- Clamps a solar lamp onto the mouth of a glass preserving jar. Unscrewed by hand whenever the jar is opened, in two turns or fewer.
- Datum: jar axis and top of the glass rim.
- Glass: neck 80 ±0.5 mm, one right-hand thread, 84.2 mm over its crest, 6.35 mm pitch, 1¼ turns, starting 1.5 mm below the rim.
- Lamp: press down on its edge, a flat band from 77.1 to 79.9 mm diameter, 5.1 mm above the rim when closed. Don't touch the panel inside it, 0.4 mm lower.
- Leave the panel's 51.4 x 52 mm cell block in the sun.
- A switch arm swings in over the edge. It passes 5.6 mm above the rim at 37 mm from the axis and rises outwards.
- Stay above a bead whose top is 14.6 mm below the rim, and within 47.5 mm of the axis, where the jar's carrying handle swings past.
- About 1 N m of hand torque. Rain and sun.
- 200,000 a year.

The ring has to be thin on top, because the switch arm passes only 5.6 mm above the glass. Stainless 304 sheet of 0.3 mm puts the top at 5.4 mm and stands rain.

At this volume I blank and draw a cup, pierce the window, then roll in thread, knurl and hem. The 1.8 mm corner is six sheet thicknesses, which suits drawing. The 74 mm window clears the cell block, 73.1 mm over its corners, and leaves a lip that covers the whole pressing band.

The thread is a round groove 1.7 mm deep. Inside, it stands in to 82 mm diameter, so it catches 1.1 mm a side under the 84.2 mm glass crest. It runs 520°, run-outs included, and overlaps the glass thread for about one turn.

For grip there are 180 ribs, 0.35 mm proud. The foot flares to 89 mm and is hemmed, so its cut edge doesn't meet the fingers.

CAD program (FreeCAD, mm):

```python
"""Screw ring."""

import FreeCAD as App
import Part
from FreeCAD import Vector

SHEET, PITCH = 0.3, 6.35
RING_R, RING_CORNER, FLARE_R = 43, 1.8, 44.5
HEAD_H, RING_H, HEM = 5.3, 16.3, 0.7
KNURLS, KNURL_TOP, KNURL_L, KNURL_R, KNURL_H = 180, 1.9, 3.3, 0.6, 0.35
GROOVE_W, GROOVE_DEPTH = 5.4, 1.7
GROOVE_TOP, GROOVE_START = 6.2, 50  # where the thread begins: under the top, and round from +x
WINDOW_D = 74
SKIRT_H = RING_H - HEM - SHEET


def thread(section, top, start, arc, run_in, run_out, depth):
    """The quarter turns of a right-hand thread that winds down from an angle; its ends run out radially by depth."""
    stations = []
    for a in range(0, arc + 1, 10):
        out = max(1 - a / run_in, 1 - (arc - a) / run_out, 0)
        station = section.translated(Vector(depth * out**2, 0, top - PITCH * a / 360))
        stations.append(station.rotated(Vector(0, 0, 0), Vector(0, 0, 1), start - a))
    return [
        Part.makeLoft(stations[k:k + 10], True, False, False, 8)
        for k in range(0, len(stations) - 1, 9)
    ]


def ring_edge(inset, radius):
    """A rounded disc at the ring's foot, inset from the outside of the hem."""
    disc = Part.makeCylinder(FLARE_R - inset, HEM + SHEET - 2 * inset, Vector(0, 0, inset - RING_H))
    return disc.makeFillet(radius, [e for e in disc.Edges if isinstance(e.Curve, Part.Circle)])


root_r = RING_R + SHEET
clear = GROOVE_DEPTH + 0.1
rib_r = RING_R + KNURL_H - KNURL_R


def knurl(inset):
    """The ribs as full round bars, inset from the outside."""
    # the bar starts at -x, so that its seam faces the axis and ends up inside the plug
    rib = Part.makeCylinder(
        KNURL_R - inset, KNURL_L - 2 * inset, Vector(-rib_r, 0, inset - KNURL_TOP - KNURL_L)
    )
    return [rib.rotated(Vector(0, 0, 0), Vector(0, 0, 1), 360 * k / KNURLS) for k in range(KNURLS)]


# the flanks leave the root arc tangentially, in the direction (0.8, 0.6)
flank_x, flank_y = clear - 0.6, GROOVE_W / 2 - 1.2
flank_r = (flank_x**2 + flank_y**2) / (2 * (0.8 * flank_y - 0.6 * flank_x))
flank_centre = Vector(0.6 - 0.6 * flank_r, 0, 1.2 + 0.8 * flank_r)
to_chord = Vector(0.6 + flank_x / 2, 0, 1.2 + flank_y / 2) - flank_centre
flank_mid = flank_centre + to_chord * (flank_r / to_chord.Length)

bottom, top = Vector(clear, 0, -GROOVE_W / 2), Vector(clear, 0, GROOVE_W / 2)
root_bottom, root_top = Vector(0.6, 0, -1.2), Vector(0.6, 0, 1.2)
groove = Part.Wire([
    Part.Arc(bottom, Vector(flank_mid.x, 0, -flank_mid.z), root_bottom).toShape(),
    Part.Arc(root_bottom, Vector(0, 0, 0), root_top).toShape(),
    Part.Arc(root_top, flank_mid, top).toShape(),
    Part.LineSegment(top, bottom).toShape(),
])


def ring_core(inset):
    """The ring as a solid plug with its rolled thread, inset from the outside. The top face is at z = 0."""
    plug = Part.makeCylinder(RING_R - inset, SKIRT_H, Vector(0, 0, -SKIRT_H - inset))
    top_edge = max(plug.Edges, key=lambda e: e.CenterOfMass.z)
    plug = plug.makeFillet(RING_CORNER - inset, [top_edge])
    section = groove.translated(Vector(RING_R - inset - GROOVE_DEPTH, 0, 0))
    plug = plug.cut(thread(section, -GROOVE_TOP, GROOVE_START, 520, 110, 130, clear))
    # the thread runs into the flare; no radius at its root
    return plug.fuse(knurl(inset) + [ring_edge(inset, 1.5 * SHEET - inset)])


window = Part.makeCylinder(WINDOW_D / 2, HEAD_H, Vector(0, 0, -HEAD_H))
mouth = Part.makeCylinder(root_r, 2 * SHEET, Vector(0, 0, -RING_H))  # opens the hem to the inside

# the outside, then the inside; each rib is hollow behind
result = ring_core(0).cut([ring_core(SHEET), window, mouth])
Part.show(result)
```
